Pressing this button turns a digit wheel back by one numeral. Origin in mm on the wheel's axle: x back, y up, z right.
- Front wall from x −13 to −11.5, with an opening 2.64 high and 3.64 wide at y 8.
- The wheel's star has ten teeth to radius 4.3, one of them at 126° from +x at rest, in the layer z −2.95 to −1.85. A detent holds it between steps. Above z −1.5 a drum of radius 9 turns.
- Travel 3. A circuit board, z 3.2 to 4, with its edge at x −6.5, can take the stop: 30 N.
- Guides at y 7.2 and 9.9, from x 2 back.
- Return spring, 2.3 outside and 0.25 wire, from x 10.8 to 19.8 at y 8.55, z −1.85.
- The finger must feel which button it is; 50,000 presses.
- 150,000 a year.

I make button, stem and pawl one acetal moulding, because the pawl must bend at every return and acetal stands that well. The pawl slopes down at 21° to the tooth; it is 7.4 long and 0.8 thick. Passing a tooth lifts it about 0.55, a strain of 1.5 × 0.8 × 0.55 / 7.4² = 1.2%. Its nose leans forward, so the push runs along the pawl and doesn't bend it. A web backs its root.

The head, 2.4 x 3.4, stands 3.2 out of the wall, so 0.2 still shows when it is pressed. A minus sign is sunk 0.35 into it.

One shoulder, 2 thick, sets both ends of travel: the front wall at rest, the board's edge after 3. At 30 N it bears on about 2.5 x 0.7, or 17 MPa.

The stem, 1.1 thick, runs under the drum to a spring seat. A peg 3 long keeps the pressed spring straight.

The part in build123d (millimetres):

```python
"""Minus button."""

from math import radians, tan
from build123d import *

DRAFT = 0.5
SUB = Mode.SUBTRACT
PITCH = 8
FLANGE_T = 1.5
BUTTON_W = 3.4
BUTTON_H = 2.4
BUTTON_UP = 8
BUTTON_OUT = 3.2
MARK_L, MARK_W, MARK_DEPTH = 2, 0.45, 0.35
INSIDE = -11.5
FRONT = INSIDE - FLANGE_T
CODE_T = 0.8
LID = PITCH / 2 - CODE_T
BLADE_LOW, BLADE_TOP = -2.95, -1.85  # the layer in which star, pawls and detent work
PEG_LEAD = 0.25
SHOULDER_T = 2
NECK_T = 1
STEM_LOW = 7.3
STEM_TOP = 9.8
PAWL_X = -3.6
PAWL_Y = 3
PAWL_T = 0.86
PAWL_SLOPE = 21
PAWL_NOSE = 0.25
PAWL_ROOT = (INSIDE + NECK_T, PAWL_Y + (PAWL_X - INSIDE - NECK_T) * tan(radians(PAWL_SLOPE)))
SEAT = 10.8
SEAT_T = 1.2
BUTTON_PEG = 3
SPRING_D = 2.3
DETENT_WIRE = 0.3


def at(z):
    return Plane.XY.offset(z)


def box(x0, x1, y0, y1):
    """A rectangle between limits."""
    return Rectangle(abs(x1 - x0), abs(y1 - y0), mode=Mode.PRIVATE).moved(Pos((x0 + x1) / 2, (y0 + y1) / 2))


def walls(part, axis=Axis.Z):
    """The faces that lie along the mould's pull."""
    return part.faces().filter_by(lambda face: abs(face.normal_at().dot(axis.direction)) < 1e-6)


def spring_seat(low, high, peg):
    """The plate that a spring pushes on and the code board guides, with the spring's peg."""
    with BuildPart() as seat:
        with BuildSketch(at(BLADE_TOP)):
            add(box(SEAT - SEAT_T, SEAT, low, high))
        extrude(amount=LID - 0.1 - BLADE_TOP, taper=DRAFT)
        with BuildSketch(Plane.YZ.offset(SEAT - 0.5)), Locations(((low + high) / 2, BLADE_TOP)):
            Circle(SPRING_D / 2 - DETENT_WIRE - 0.1)
        extrude(amount=peg + 0.5)
    return seat.part


plus = False

root_x, root_y = PAWL_ROOT
nose = (PAWL_X + PAWL_NOSE, PAWL_Y + PAWL_T - PAWL_NOSE * tan(radians(PAWL_SLOPE)))  # leans forward, so the push runs along the pawl
with BuildPart() as shoulder:  # meets the front wall at rest and the code board at the stroke's end
    with BuildSketch(at(BLADE_TOP)):
        add(box(INSIDE, INSIDE + SHOULDER_T, STEM_LOW, STEM_TOP))
    extrude(amount=PITCH / 2 - 0.1 - BLADE_TOP)
    with BuildSketch(at(BLADE_TOP)):  # a web backs the pawl's root
        add(box(INSIDE, root_x, root_y, STEM_LOW))
    extrude(amount=BUTTON_W / 2 - BLADE_TOP)
    draft(walls(shoulder).sort_by(Axis.X)[1:], at(BLADE_TOP), DRAFT)
with BuildPart() as button:
    with BuildSketch(Plane.YZ.offset(INSIDE)), Locations((BUTTON_UP, 0)):
        Rectangle(BUTTON_H, BUTTON_W)
    extrude(amount=-FLANGE_T - BUTTON_OUT, taper=DRAFT)
    chamfer(button.edges().group_by(Axis.X)[0], 0.2)
    with BuildSketch(Plane.YZ.offset(FRONT - BUTTON_OUT)), Locations((BUTTON_UP, 0)):
        SlotOverall(MARK_L, MARK_W, rotation=90)
        if plus:
            SlotOverall(MARK_L - 0.2, MARK_W)
    extrude(amount=MARK_DEPTH, mode=SUB)
    with BuildSketch(at(BLADE_LOW)):  # stem and springy pawl
        Polygon((INSIDE, root_y), PAWL_ROOT, (PAWL_X, PAWL_Y), nose, (root_x, root_y + PAWL_T), (root_x, STEM_LOW + 0.8),
                (PAWL_X, STEM_LOW), (SEAT, STEM_LOW), (SEAT, STEM_TOP), (INSIDE, STEM_TOP), align=None)
    extrude(amount=BLADE_TOP - BLADE_LOW)
    add(shoulder.part)
    add(spring_seat(STEM_LOW, STEM_TOP, BUTTON_PEG))
    chamfer(button.edges().group_by(Axis.X)[-1], PEG_LEAD)
    if plus:
        mirror(about=Plane.XZ, mode=Mode.REPLACE)

result = button.part
```
